This insulator closes the rear of a plasma gun's air tube and brings a 15 kV cable to the conductor inside. 500 a year. Datum: the earthed tube's rear face, z forwards.

- Tube flange: 40 mm in diameter, with a 19 x 1.5 O-ring in its face. Three 3.4 mm holes on radius 16, at 90°, 210° and 330°, lead to M3 threads at z 13.
- Inside, a liner has a 12 mm bore up to z 59, and two 4 mm holes at z 8 that let the air in from the earthed tube. Air must flow between the liner and this part.
- Conductor: 6 mm rod with a knurled head, 7.6 mm in diameter, at z 37 to 43. It must not turn. At z 48 it has a groove, 4.5 mm at the root, with a 1 mm O-ring.
- Cable: 6 mm, plugged into the head from behind. The plug's bare body, 5 mm in diameter, reaches back to z 29. A soft sleeve on the cable, 10.6 x 10 mm, closes the mouth.
- An air elbow sits at 270° and z 5, 15 mm off the axis; its hose passes rearwards, leans 25° towards the axis and needs 10 mm of width.
- Air: up to 0.4 MPa, below 60 °C.

The danger is a spark from the cable's joint back to the earthed screws, so I bury the joint. A nose, 11 mm in diameter, reaches z 53 inside the liner, and the cable goes down a 7.8 mm well to the conductor's head at z 37. With a neck that stands 7 mm behind the flange, the way back out from the plug's bare body at z 29 is 43 mm long.

PEEK insulates and, unlike PTFE, hardly creeps under screws and seals. Turning from rod suits 500 a year.

The flange is 40 mm across and 7 mm thick. Air at 0.4 MPa pushes on the 22 mm seal with about 155 N, which three M3 screws hold easily. The head is pressed into a 7.5 mm seat, where its knurl bites and stops it turning. Ahead of it a 6.1 mm hole leaves 0.8 mm for the 1 mm O-ring, a squeeze of 20%.

The neck's bore is 10 mm, so the 10.6 mm sleeve seals in it. A notch 10 mm wide lets the air hose pass the flange.

The part in OpenSCAD (millimetres):

```openscad
// Feed block. The cable plugs into the post at the bottom of a well in its nose, far from the earthed screws and from the liner's holes.
// z = 0 is the flange's rear face, 7 mm behind the tube's rear face, and z runs forwards.
// The S_ values count from the gun's rear end instead; the tube's rear face is at 31 there.

$fn = 96;

EDGE = 0.4;
S_TUBE = 31;
TUBE_FLANGE = 40;
FEED_SCREW_R = 16;
S_FEED_NECK = 17;
S_FEED = 24;
S_WELL = 25;
S_POST_SEAT = 74;
S_FEED_NOSE = 84;
FEED_NECK = 14;
FEED_NOSE = 11;
S_AIR = 36;
AIR_FLAT = 15;
AIR_LEAN = 25;
AIR_NOTCH = [17, 10];
NECK_BORE = 10;
WELL_D = 7.8;
KNURL_SEAT = 7.5;
POST_HOLE = 6.1;
POST_HEAD = [7.6, 6];
SCREW_CLEAR = 3.4;
DRILL_POINT = tan(31) / 2;  // of 118 degrees: its length for each mm across
eps = 0.01;

neck = S_FEED_NECK - S_FEED;
well = S_WELL - S_FEED;
seat = S_POST_SEAT - S_FEED;
face = S_TUBE - S_FEED;
end = S_FEED_NOSE - S_FEED;

// The turned body. Its square outside corners are broken.
module body() {
    rotate_extrude()
        polygon([
            [0, well],
            [NECK_BORE / 2, well],
            [NECK_BORE / 2, neck + EDGE],
            [NECK_BORE / 2 + EDGE, neck],
            [FEED_NECK / 2 - EDGE, neck],
            [FEED_NECK / 2, neck + EDGE],
            [FEED_NECK / 2, 0],
            [TUBE_FLANGE / 2 - EDGE, 0],
            [TUBE_FLANGE / 2, EDGE],
            [TUBE_FLANGE / 2, face - EDGE],
            [TUBE_FLANGE / 2 - EDGE, face],
            [FEED_NOSE / 2, face],
            [FEED_NOSE / 2, end - EDGE],
            [FEED_NOSE / 2 - EDGE, end],
            [0, end]
        ]);
}

// The room that a 118 degree drill leaves above z = 0.
module drilled(d, depth) {
    rotate_extrude()
        polygon([[0, 0], [d / 2, 0], [d / 2, depth], [0, depth + d * DRILL_POINT]]);
}

difference() {
    body();

    drilled(WELL_D, seat - POST_HEAD[1]);
    drilled(KNURL_SEAT, seat);
    drilled(POST_HOLE, end + eps);

    // feed screws
    for (a = [90, 210, 330])
        rotate([0, 0, a])
            translate([FEED_SCREW_R, 0, -eps])
                cylinder(d = SCREW_CLEAR, h = face + 2 * eps);

    // the air tube's way to its elbow
    translate([0, -AIR_FLAT, S_AIR - S_FEED])
        rotate([AIR_LEAN, 0, 0])
            translate([-AIR_NOTCH[1] / 2, -AIR_FLAT, -AIR_NOTCH[0]])
                cube([AIR_NOTCH[1], AIR_FLAT, AIR_NOTCH[0]]);
}
```
